This inner frame of a folding quadcopter closes four arm hinges from above and carries the electronics. Datum: the lower shell's rim, midway between the hinges; nose toward -x.

- Hinges at x ±61.9, y ±47.7. Each shell post has a shoulder at z 2 and a 3.4 mm tip to z 4.8; a 1.7 mm screw enters it from above.
- Arms: bore 5.7 mm, top at z 4, swinging 128° inward from 57° to the x axis, the front ones rearward and the rear ones forward. They are 12.8 mm wide round the hinge; their side walls begin 3.5 mm out, where the arm is 15.8 mm wide, and narrow it to 13.6 mm at 34.8 mm out.
- Four leads from each arm, 0.8 mm thick at most, run past its hinge to the circuit board.
- Shell sockets for fixing: 4.1 mm bore, floor z -0.8, at x ±46.8, y ±30.1; screws from below.
- Post positions may differ by 0.28 mm over the diagonal.
- Circuit board: 69 x 32 mm, from x -39 to 30, with a push switch on top at x -29; underside z 4.2, screws at x -11.5 and 18.5, y ±12.8. Its battery plug, 4.8 x 10.2 mm plus 5 mm pins toward +x, hangs through at x -19.7, y -5.
- Top-shell bosses, 3.8 mm, pass at (-66.5, ±14), (-9, ±20.2), (16, ±20.2). Inside, that shell is 48.3 mm wide at most and runs from x -74.4 to 68.
- GPS module, 18 mm square, on 16 mm square foam tape at x -61.5.
- The camera cable's plug, 6 x 2.9 mm, passes at x -25, y -20.6.
- Landing: 7.4 N upward, 35.3 mm outboard of a hinge.
- Cooling air must pass.
- 100,000 a year.

Four separate hinge caps would each need locating, so I join them with one plate, moulded in ABS. The plate is 1.1 mm thick. Each cap is a crowned, hollow stub with a 5.5 mm journal that meets the post's shoulder at z 2.

The post's tip enters a 3.7 mm socket, and a 3.8 mm boss enters each fixing socket. Both fits have 0.3 mm of play, which covers the 0.28 mm mismatch. A ribbed ring 11.4 mm across stands 0.15 mm above the arm and takes its lift: 7.4 x (35.3 + 5.7) / 11.4 = 27 N at the rim.

The ends of each stub's side opening stop the arm. Three cross-beams tie the stubs together inside the body. Four bosses lift the board to z 4.2, and large windows between them pass air and the battery plug. The stubs' inner mouths lean 3°, so that the mould halves can shut there.

The part in build123d (millimetres):

```python
"""Deck. z = 0 is the floor under the aircraft, 31 below the lower shell's rim; x and y are the brief's."""

import functools
import math
from build123d import *

WALL = 1.1
RIB = 1.0
DRAFT = 1.5  # degrees, outside walls
FINE = 0.6  # degrees, bosses, ribs and bores
SHUT_OFF = 3  # degrees, edges of the openings in which a mould's halves shut on each other
GATE_ROOM = 0.6  # for what is left of a gate
PLAY = 0.2  # between mouldings that move
SCREW = 1.7  # thread-forming screws
PILOT = 1.3
HEAD_ROOM = 3.7
BOSS = 3.8  # takes a screw's thread
SPIGOT = 0.8  # how far the fixing bosses reach under the lower shell's rim
SEAM = 31  # height at which shells, stubs and arms part
ROTOR = 88  # along and across, from the middle
ARM_ANGLE = 57  # to the body's axis
ARM = 48  # hinge to rotor
FOLD = 128
HINGE_X = ROTOR - ARM * math.cos(math.radians(ARM_ANGLE))
HINGE_Y = ROTOR - ARM * math.sin(math.radians(ARM_ANGLE))
CORNERS = {"front right": (-1, 1), "rear right": (1, 1), "front left": (-1, -1), "rear left": (1, -1)}
NOSE = -75.6
TAIL, TAIL_DEPTH = 69.4, 12
CANOPY = [(-80, 15.5, 12.4), (-74, 18.5, 13), (-67, 21, 13.7), (-58, 23.3, 14.2), (-48, 24.6, 14.7), (-35, 25.3, 15), (-15, 25.5, 15), (10, 25.3, 14.8), (32, 24.4, 14.1), (45, 22.6, 13.2), (TAIL - TAIL_DEPTH, 20.9, 11.6)]
CANOPY_WALL = 1.2
BODY_SCREWS = [(x, side * y) for x, y in ((-66.5, 14), (-9, 20.2), (16, 20.2)) for side in (1, -1)]
STUB = [(0, 0, 8.7), (-45, 0, 11.4)]
STUB_TOP, STUB_CROWN = 38.3, 26
STUB_SCREW = (-23, 3)
STUB_PLAY, STUB_CLEAR = 0.3, 2.1  # round the eight spigots and their screws: deck and lower shell shrink unlike by 0.28 over the hinges' diagonal
POST, POST_STEP, POST_TIP, POST_TOP = 5.5, 33, 3.4, 35.8  # each half of the stub has its own journal; they meet at the step
COLLAR = 11.4
END_PLAY = 0.15
HINGE_SEAT = 36.9
SHOULDER = 3.5  # the arm's walls begin here, and the stub's wall ends here as the open stop
DECK_MOUTH = [(-80, 19), (0, 19), (70, 13.5)]  # where the stubs end inside the top shell
MODULE = 0.3
PINION_TEETH = 14
GEAR_TEETH = 74
MOTOR_U = ARM - MODULE * (PINION_TEETH + GEAR_TEETH) / 2
ARM_HALF, ARM_EDGE = 4, 0.7
ARM_TOP = SEAM + ARM_HALF
ARM_PLAN = [(0, 0, 8), (MOTOR_U, 0, 6.8)]
DECK_TOP, DECK_WINDOWS = SEAM + WALL, [(-41.5, 19.5, 26), (-12, 32, 21.2), (17, 20, 21.2), (40.6, 20, 22), (58.8, 9, 16)]  # x, length, width
DECK_SLOT_AT, DECK_SLOT, CABLE_NOTCH = (3.5, 17), (17, 7), (-25, 8, 18.4)  # the notch: x, length, depth from the middle
BOARD_Z = 35.2
BOARD_SCREWS = [(x, side * 12.8) for x in (-11.5, 18.5) for side in (1, -1)]
DECK_BEAMS = [(-30.4, BOARD_Z), (29.1, BOARD_Z), (52.4, 37.2)]  # x and top: they join the stubs' walls from side to side; the first backs the board under the switch


def lean(height, degrees):
    return abs(height) * math.tan(math.radians(degrees))


def polar(radius, degrees, centre=(0, 0)):
    return centre[0] + radius * math.cos(math.radians(degrees)), centre[1] + radius * math.sin(math.radians(degrees))


def between(rows, x):
    """The row at x, on curves through the rows that never overshoot them."""
    rates = [[(v - u) / (b[0] - a[0]) for u, v in zip(a, b)] for a, b in zip(rows, rows[1:])]
    slopes = [rates[0], *([2 * p * q / (p + q) if p * q > 0 else 0 for p, q in zip(a, b)] for a, b in zip(rates, rates[1:])), rates[-1]]
    k = min(max(sum(r[0] <= x for r in rows) - 1, 0), len(rows) - 2)
    h = rows[k + 1][0] - rows[k][0]
    t = (x - rows[k][0]) / h
    return [(1 + 2 * t) * (1 - t) ** 2 * a + t * (1 - t) ** 2 * h * p + t * t * (3 - 2 * t) * b + t * t * (t - 1) * h * q for a, b, p, q in zip(rows[k], rows[k + 1], slopes[k], slopes[k + 1])]


def belt(circles, z=0, inset=0):
    """The outline that a belt takes round circles (x, y, radius), anticlockwise."""
    circles = [(Vector(x, y, z), max(r - inset, 0.05)) for x, y, r in circles]
    normals = []
    for (a, ra), (b, rb) in zip(circles, circles[1:] + circles[:1]):
        normals.append(math.atan2((b - a).Y, (b - a).X) - math.acos((ra - rb) / (b - a).length))
    rim = lambda circle, angle: circle[0] + Vector(math.cos(angle), math.sin(angle)) * circle[1]
    edges = []
    for k, circle in enumerate(circles):
        start, end = normals[k - 1], normals[k]
        edges.append(Edge.make_three_point_arc(rim(circle, start), rim(circle, start + (end - start) % math.tau / 2), rim(circle, end)))
        edges.append(Edge.make_line(rim(circle, end), rim(circles[(k + 1) % len(circles)], end)))
    return Wire(edges)


def drafted(circles, z0, z1, inset=0, draft=DRAFT, edge=0):
    """A belt outline at z0, drawn to z1 with draft; its far edge may be rounded."""
    solid = Solid.make_loft([belt(circles, z0, inset), belt(circles, z1, inset + lean(z1 - z0, draft))], ruled=True)
    return solid.fillet(edge, solid.edges().group_by(Axis.Z)[-1 if z1 > z0 else 0]) if edge else solid


def block(x0, x1, y0, y1, z0, z1, draft=FINE):
    """A rib or window: its rectangle at z0, narrowing toward z1."""
    ring = lambda z, d: Wire.make_polygon([(x0 + d, y0 + d, z), (x1 - d, y0 + d, z), (x1 - d, y1 - d, z), (x0 + d, y1 - d, z)])
    return Solid.make_loft([ring(z0, 0), ring(z1, lean(z1 - z0, draft))], ruled=True)


def prism(points, z0, z1, draft=FINE):
    """An outline at z0, narrowing toward z1."""
    outline = Wire.make_polygon([(x, y, z0) for x, y in points])
    return Solid.make_loft([outline, outline.offset_2d(-lean(z1 - z0, draft), Kind.INTERSECTION).moved(Pos(0, 0, z1 - z0))], ruled=True)


def post(at, z0, z1, d, draft=FINE):
    """A boss or hole: d across at z0, narrowing toward z1; with a negative draft it widens."""
    plane = Plane((*at, z0), x_dir=(1, 0, 0), z_dir=(0, 0, z1 - z0))
    if not draft:
        return Solid.make_cylinder(d / 2, abs(z1 - z0), plane)
    return Solid.make_cone(d / 2, d / 2 - lean(z1 - z0, draft), abs(z1 - z0), plane)


def turned(points, at=(0, 0)):
    """A profile of (radius, z) revolved about an upright axis."""
    return Solid.revolve(Face(Wire.make_polygon([(r, 0, z) for r, z in points])), 360, Axis.Z).moved(Location((*at, 0)))


def pilot(at, mouth, floor):
    """The hole of a thread-forming screw, with its lead-in."""
    way, taper = math.copysign(1, floor - mouth), lean(floor - mouth, FINE) / 2
    return turned([(0, mouth), (SCREW / 2, mouth), (PILOT / 2 + taper, mouth + way * 0.3), (PILOT / 2 - taper, floor), (0, floor)], at)


def one(part):
    """The builder's part as a single solid."""
    (solid,) = part.part.solids()
    return solid


def heading(corner):
    sx, sy = CORNERS[corner]
    return math.degrees(math.atan2(sy * (ROTOR - HINGE_Y), sx * (ROTOR - HINGE_X)))


def hand(corner):
    """1 where the arm folds anticlockwise and its rotor turns clockwise, else -1."""
    return math.prod(CORNERS[corner])


def arm_place(corner):
    sx, sy = CORNERS[corner]
    return Location((sx * HINGE_X, sy * HINGE_Y, 0), (0, 0, heading(corner)))


def at_stubs(*shapes):
    """Shapes drawn for one stub, on all four."""
    return [arm_place(c) * (s if hand(c) > 0 else s.mirror(Plane.XZ)) for c in CORNERS for s in shapes]


def canopy_rows(inset=0):
    *_, (x, half, high) = rows = [(x, half - inset, high - inset) for x, half, high in CANOPY]
    dome = [(x + (TAIL_DEPTH - inset) * math.sqrt(1 - f * f), half * f * (1 - 0.02 * (1 - f)), high * (f - 0.25 * f * math.sqrt(1 - f * f))) for f in (0.95, 0.87, 0.75, 0.6, 0.45, 0.3, 0.15)]
    return rows + dome


@functools.cache
def stub_top(inset=0, draft=DRAFT):
    """A stub's crowned upper half. With more draft it keeps its width at the crown's edge."""
    crown = Solid.make_cylinder(STUB_CROWN - inset, 90, Plane((-70, 0, STUB_TOP - STUB_CROWN), x_dir=(0, 0, -1), z_dir=(1, 0, 0)))
    body = drafted(STUB, SEAM, STUB_TOP + 1, inset - lean(STUB_TOP - 2 - SEAM, draft - DRAFT), draft).intersect(crown).solids()[0]
    return body if inset else body.fillet(0.8, [e for e in body.edges() if e.bounding_box().min.Z > SEAM + 1])


def swing(z0, z1):
    """The room that an arm sweeps between the halves of its stub. Its two ends are the stops."""
    (_, _, r0), (u1, _, r1) = ARM_PLAN
    folded = lambda u, v: polar(math.hypot(u, v), math.degrees(math.atan2(v, u)) + FOLD)
    more = lean(ARM_HALF - ARM_EDGE, SHUT_OFF - DRAFT)  # the folded arm meets the stop at its rounded edges
    return prism([(SHOULDER, -14), (14, -14), (14, 30), folded(u1, r1 + more), folded(0, r0 + more), (SHOULDER, 0)], z0, z1, SHUT_OFF)


def deck_mouth():
    """The room between the inner ends of the upper stubs."""
    ring = lambda z, d: Wire.make_polygon([(x, -y - d, z) for x, y in DECK_MOUTH] + [(x, y + d, z) for x, y in reversed(DECK_MOUTH)])
    return Solid.make_loft([ring(SEAM - 1, 0), ring(STUB_TOP + 2, lean(STUB_TOP + 3 - SEAM, SHUT_OFF))], ruled=True)


def deck_plate():
    xs = [NOSE + 3.5 + (TAIL - NOSE - 8.5) * k / 24 for k in range(25)]
    side = [(x, between(canopy_rows(CANOPY_WALL), x)[1] - 0.3) for x in xs]
    other = [(x, -y) for x, y in reversed(side)]
    with BuildPart() as plate:
        with BuildSketch(Plane.XY.offset(SEAM)):
            with BuildLine():
                Spline(side)
                ThreePointArc(side[-1], (TAIL - CANOPY_WALL - 1, 0), other[0])
                Spline(other)
                ThreePointArc(other[-1], (NOSE + CANOPY_WALL + PLAY + GATE_ROOM, 0), side[0])
            make_face()
        extrude(amount=WALL)
    return plate.part


cap = ARM_TOP + PLAY
with BuildPart() as stub:
    add(stub_top())
    add([stub_top(WALL), swing(SEAM, cap)], mode=Mode.SUBTRACT)
    # The upper journal, ribbed to a ring that takes the arm's lift
    ring, roof, r = ARM_TOP + END_PLAY, STUB_TOP - 0.9, POST / 2
    add(post((0, 0), ring, roof, COLLAR, 0).cut(post((0, 0), ring, roof, COLLAR - 2 * RIB, 0)))
    add([block(0.5 - COLLAR / 2, COLLAR / 2 - 0.5, -RIB / 2, RIB / 2, cap + 0.2, roof, 0).rotate(Axis.Z, a) for a in (0, 90)])
    add(turned([(0, POST_STEP), (r - 0.25, POST_STEP), (r - 0.02, POST_STEP + 0.3), (r, cap + 0.2), (r + 0.4, cap + 0.6), (r + 0.4, roof), (0, roof)]))
    add(post(STUB_SCREW, SEAM - SPIGOT, roof, BOSS, -FINE))
    add([post((0, 0), HINGE_SEAT, STUB_TOP + 1, HEAD_ROOM + 0.4, -FINE), post((0, 0), POST_TOP, HINGE_SEAT, STUB_CLEAR, 0), pilot(STUB_SCREW, SEAM - SPIGOT, STUB_TOP - 1.6)], mode=Mode.SUBTRACT)
    socket = (POST_TIP + STUB_PLAY) / 2
    add(turned([(0, POST_STEP), (socket + 0.15, POST_STEP), (socket, POST_STEP + 0.3), (socket, POST_TOP), (0, POST_TOP)]), mode=Mode.SUBTRACT)  # takes the post's tip
with BuildPart() as deck:
    add(deck_plate())
    add([s.cut(deck_mouth()) for s in at_stubs(stub_top(WALL / 2))], mode=Mode.SUBTRACT)
    add([s.cut(deck_mouth()) for s in at_stubs(stub.part)])
    add([block(x - WALL / 2, x + WALL / 2, -20, 20, top, DECK_TOP, -FINE).intersect(deck_mouth()).solids()[0] for x, top in DECK_BEAMS])
    add([post(at, BOARD_Z, DECK_TOP, BOSS, -FINE) for at in BOARD_SCREWS])
    add([pilot(at, BOARD_Z, SEAM) for at in BOARD_SCREWS], mode=Mode.SUBTRACT)
    with BuildSketch(Plane.XY.offset(SEAM)):
        with Locations(BODY_SCREWS):
            Circle(BOSS / 2 + PLAY)
        x, length, y = CABLE_NOTCH
        with Locations((x, -y)):
            RectangleRounded(length, 10, 1, align=(Align.CENTER, Align.MAX))  # passes the camera cable's plug
        for x, length, width in DECK_WINDOWS:  # air for the board and the battery; the battery plug passes down the second
            with Locations((x, 0)):
                RectangleRounded(length, width, 3)
        with Locations([(DECK_SLOT_AT[0], side * DECK_SLOT_AT[1]) for side in (1, -1)]):
            SlotOverall(*DECK_SLOT)
    extrude(amount=WALL, mode=Mode.SUBTRACT)

result = one(deck)
```
